A drone's pump regulator has to sit between the two right-hand landing legs, clear of the tank.
- Datum: the rear leg's axis where it meets the skid; y up the leg, x toward the rear, z inboard.
- Two clamps on this leg, at y 66 and 96, offer flat faces at z 11.5 and M3 screws at x ±13.5.
- The front leg is parallel, at x -126, 19 mm across. A clamp on it fills y 59 to 69 and reaches 17 mm toward the rear.
- Fittings at both feet reach y 40 and 20 mm to each side of each leg.
- Regulator: 76 x 34 x 24 mm, 72 g, with M4 ears 86 mm apart. It must come off from the inboard side alone.
- Vibration and spray; 1,000 a year.

The load is only 72 g, so the neighbours decide the shape. A flat sheet on the clamps' faces is enough. I laser cut it from 1.9 mm aluminium 5052-H32, with no bends and no tool.

The regulator fits between the legs only if its far ear comes close to the front one, so the plate runs out to x -118. There it overlaps the leg's edge but stays about 4.5 mm clear of it, since the clamps hold it at z 11.5. This long end is kept above y 76, clear of the front leg's clamp.

Four 3.4 mm holes take the clamp screws. Two 5.4 mm holes, at x -111 and -25, take M4 clinch nuts, so nobody has to hold a nut behind the plate.

Below the regulator an apron reaches down to y 36, between x -104 and -22, which keeps it 2 mm from the foot fittings. It carries nothing. All corners have a 3 mm radius.

The part in build123d (millimetres):

```python
"""Regulator plate. x and y are the brief's; z = 0 here is the clamps' faces, the brief's z 11.5."""

import math
from build123d import *

M3_CLEAR = 3.4
SHEET = 1.9
LEG_X = 63
TEE_L = 38
SADDLE_PITCH = 27
SHELF_CLAMPS = (66, 96)
SHELF_FOOT = 36
REGULATOR_AT = (-68, 85)
REGULATOR_EAR = 43
BASE = (Align.CENTER, Align.CENTER, Align.MIN)
Z = Vector(0, 0, 1)
SIDES = (1, -1)


def tan(angle):
    return math.tan(math.radians(angle))


def peg(d, at, way, length, draft=0, mode=Mode.ADD):
    """A round boss that narrows by its draft."""
    with Locations(Plane(at, z_dir=way)):
        if draft:
            Cone(d / 2, d / 2 - length * tan(draft), length, align=BASE, mode=mode)
        else:
            Cylinder(d / 2, length, align=BASE, mode=mode)


def bore(d, at, way, length, draft=0):
    peg(d, at, way, length, draft, Mode.SUBTRACT)


def outline(points, plane=Plane.XY, radius=0):
    with BuildSketch(plane) as sketch:
        with BuildLine():
            Polyline(*points, close=True)
        make_face()
        if radius:
            fillet(sketch.vertices(), radius)
    return sketch.sketch


def saddle_bolts(heights):
    return [(side * SADDLE_PITCH / 2, y) for y in heights for side in SIDES]


def regulator_ears():
    return [(REGULATOR_AT[0] + side * REGULATOR_EAR, REGULATOR_AT[1]) for side in SIDES]


CLINCH_HOLE = 5.4  # M4 self-clinching nut

top, far, near = SHELF_CLAMPS[1] + 8, REGULATOR_AT[0] - REGULATOR_EAR - 7, SADDLE_PITCH / 2 + 5
ledge, apron = SHELF_CLAMPS[0] - 6, TEE_L / 2 + 3
with BuildPart() as plate:
    extrude(outline([(near, top), (far, top), (far, ledge + 16), (apron - 2 * LEG_X, ledge + 16), (apron - 2 * LEG_X, SHELF_FOOT), (-apron, SHELF_FOOT), (-apron, ledge), (near, ledge)], radius=3), SHEET, dir=Z)
    for x, y in saddle_bolts(SHELF_CLAMPS):
        bore(M3_CLEAR, (x, y, 0), Z, SHEET)
    for x, y in regulator_ears():
        bore(CLINCH_HOLE, (x, y, 0), Z, SHEET)

result = plate.part
```
